- Lifts three wafer arms to their heights as a turret carries them round.
- Datum: the turret's axis in the lower face of the ring's bearing; angles anticlockwise.
- Arms stand at 250°, 10° and 130° and move 120° anticlockwise together. Their rollers, 14 across and 5 wide, run on radii 53.5 to 58.5.
- Track height: 20.5 at 250° and 10°, and 38.5 at 130°. The torques of the climbing and the descending arm should cancel.
- Bearing: bore 114.3, width 6.35, kept from below by a spiral retaining ring.
- Parts of the turret and its arms inside sweep radius 52.8.
- Radial pins: M4 × 0.5 at 243° and 333°, and M8 × 0.75 at 87.4°, all at height 15.5; a 3 mm trip pin at 144°, height 11.5.
- Load: about 12 N a roller.
- 60 a year; wear must not shed particles.

The rollers and the turret fix a slim ring, 107 mm inside and 117 outside. I turn it from 42CrMo4 tube and mill the track. Chemical nickel gives it a hard surface in a bath below 100 °C, which distorts a 5 mm wall little; the bearing's seat is ground afterwards.

Each ramp rises 18 mm at 30° on the mean radius. With its rounded ends it is 53 mm long, or 54°. The track is level again 4° before the roller's station at 130° and at 250°.

The two ramps start 120° apart, so one arm climbs as the next descends. Their bends differ by the roller's diameter: hollow 26 and crest 56 going up, crest 12 and hollow 70 going down. Both roller centres then follow the same curve, mirrored, and the torques nearly cancel.

A shoulder locates the bearing from above and a groove below it takes the retaining ring. All pin holes lie below the track.

The model, in FreeCAD:

```python
"""Ring cam. Heights count from a level 110 below the brief's datum."""

import FreeCAD as App
import Part
from FreeCAD import Vector
from math import asin, atan2, cos, degrees, radians, sin, sqrt, tan

UP = Vector(0, 0, 1)


def polar(radius, angle, height):
    return Vector(radius * cos(radians(angle)), radius * sin(radians(angle)), height)


class Ramp:
    def __init__(self, foot, way, hollow, crest):
        # the angle of its foot, the way it rises, the radii of its two bends
        self.foot, self.way, self.hollow, self.crest = foot, way, hollow, crest


BEARINGS = {"686": (6, 8.2, 13, 5), "6003": (17, 22.8, 35, 10), "6805": (25, 28.8, 37, 7), "6902": (15, 19.2, 28, 7), "6903": (17, 21.2, 30, 7),
            "thin": (114.3, 118.7, 127, 6.35)}  # bore, inner ring, outside, width
PRESS = 0.02
LEAD_IN = 0.5
INDEX_STEP = 120
ARM_RISE = (0, 10, 18)
LIFT_ARM_X = (-42, -31)
BUMPER = (8, 6)
BUMPER_EDGE, RING_BUMPER = 0.5, (LIFT_ARM_X[1], 71, 124.5)  # the bumper that the M8 pin meets when the ring has turned by RING_RELEASE
RING_BEARING_Z = 110
RING_FOOT = 107.5
RING_SHOULDER = RING_BEARING_Z + BEARINGS["thin"][3]
CAM_CLIP = (117.9, 112.3)
CLIP_GROOVE = 1.3
CLIP_PLAY = 0.3
RING_R, RING_LOW, RING_HUMP = (53.5, 58.5), 130.5, ARM_RISE[2]
LOWER_ROLLER, RAMP_SLOPE = 14, radians(30)
DOWN_RAMP = Ramp(246, -1, 70, 12)
RAMP_LONG = RING_HUMP / tan(RAMP_SLOPE) + (DOWN_RAMP.hollow + DOWN_RAMP.crest) * tan(RAMP_SLOPE / 2)
RAMP_SPAN = degrees(2 * RAMP_LONG / sum(RING_R))
UP_RAMP = Ramp(DOWN_RAMP.foot - RAMP_SPAN - INDEX_STEP, 1, DOWN_RAMP.crest + LOWER_ROLLER, DOWN_RAMP.hollow - LOWER_ROLLER)
RING_PIN_D = 6
RING_PIN_Z = 125.5
RING_STUD = (4, 5)
POST_RADIUS = 79
BUFFER_ANGLE = 235
BUFFER_D = 16
RING_PINS = [BUFFER_ANGLE + degrees(asin((BUFFER_D + RING_PIN_D) / 2 / POST_RADIUS)) + a for a in (0, 90)]
TRIP_HOLE = 3.05
TRIP_ANGLE = 144
TRIP_Z = 121.5
RING_RELEASE = 17.5
STOP_PIN_D = 10
STOP_STUD = (8, RING_STUD[1])
STOP_EDGE = Vector(RING_BUMPER[0] + BUMPER[1] - BUMPER_EDGE, RING_BUMPER[1] + BUMPER[0] / 2 - BUMPER_EDGE, 0)
STOP_ANGLE = degrees(atan2(STOP_EDGE.y, STOP_EDGE.x) - asin((STOP_PIN_D / 2 + BUMPER_EDGE) / STOP_EDGE.Length)) - RING_RELEASE


def outline(corners, angle=0):
    """A closed polygon of (radius, z) corners, in the radial plane at an angle."""
    points = [polar(r, angle, z) for r, z in corners]
    return Part.makePolygon(points + points[:1])


def turned(profile):
    """Revolves (diameter, z) corners about z."""
    return Part.Face(outline([(d / 2, z) for d, z in profile])).revolve(Vector(0, 0, 0), UP, 360)


def sector(radii, angles, span):
    """A piece of a ring between two radii, two angles and two heights."""
    (r0, r1), (z0, z1) = radii, span
    section = Part.Face(outline([(r0, z0), (r1, z0), (r1, z1), (r0, z1)], angles[0]))
    return section.revolve(Vector(0, 0, 0), UP, angles[1] - angles[0])


def ramp_rise(ramp, u):
    """A ramp's height at u of its length: a hollow arc, a straight slope and a crest arc."""
    run, left = u * RAMP_LONG, (1 - u) * RAMP_LONG
    if left < ramp.crest * sin(RAMP_SLOPE):
        return RING_HUMP - ramp.crest + sqrt(ramp.crest ** 2 - left ** 2)
    curved = min(run, ramp.hollow * sin(RAMP_SLOPE))
    return ramp.hollow - sqrt(ramp.hollow ** 2 - curved ** 2) + (run - curved) * tan(RAMP_SLOPE)


def ramp_sections(ramp, count=25):
    """Radial sections of the room above a ramp."""
    inside, outside, top = RING_R[0] - 2, RING_R[1] + 2, RING_LOW + RING_HUMP + 3
    floors = [(ramp.foot + ramp.way * RAMP_SPAN * k / count, RING_LOW + ramp_rise(ramp, k / count)) for k in range(count + 1)]
    return [outline([(inside, z), (outside, z), (outside, top), (inside, top)], angle) for angle, z in floors]


(inside, outside), seat, lip = (2 * r for r in RING_R), BEARINGS["thin"][0] + PRESS, RING_BEARING_Z - CLIP_GROOVE
high, radii, root = RING_LOW + RING_HUMP, (RING_R[0] - 3, RING_R[1] + 3), CAM_CLIP[1] - CLIP_PLAY

ring = turned([(inside, RING_FOOT), (seat - 2 * LEAD_IN, RING_FOOT), (seat, RING_FOOT + LEAD_IN), (seat, lip), (root, lip), (root, RING_BEARING_Z), (seat, RING_BEARING_Z),
               (seat, RING_SHOULDER), (outside, RING_SHOULDER), (outside, high + 1), (inside, high + 1)])
for ramp in (DOWN_RAMP, UP_RAMP):
    ring = ring.cut(Part.makeLoft(ramp_sections(ramp), True, False, False, 8))
ring = ring.cut(sector(radii, (DOWN_RAMP.foot, UP_RAMP.foot + 360), (RING_LOW, high + 2)))
ring = ring.cut(sector(radii, (UP_RAMP.foot + RAMP_SPAN, DOWN_RAMP.foot - RAMP_SPAN), (high, high + 2)))
for angle, z, d in [*[(a, RING_PIN_Z, RING_STUD[0]) for a in RING_PINS], (STOP_ANGLE, RING_PIN_Z, STOP_STUD[0]), (TRIP_ANGLE, TRIP_Z, TRIP_HOLE)]:
    ring = ring.cut(Part.makeCylinder(d / 2, 10, polar(radii[0], angle, z), polar(1, angle, 0)))

result = ring.removeSplitter()
Part.show(result)
```
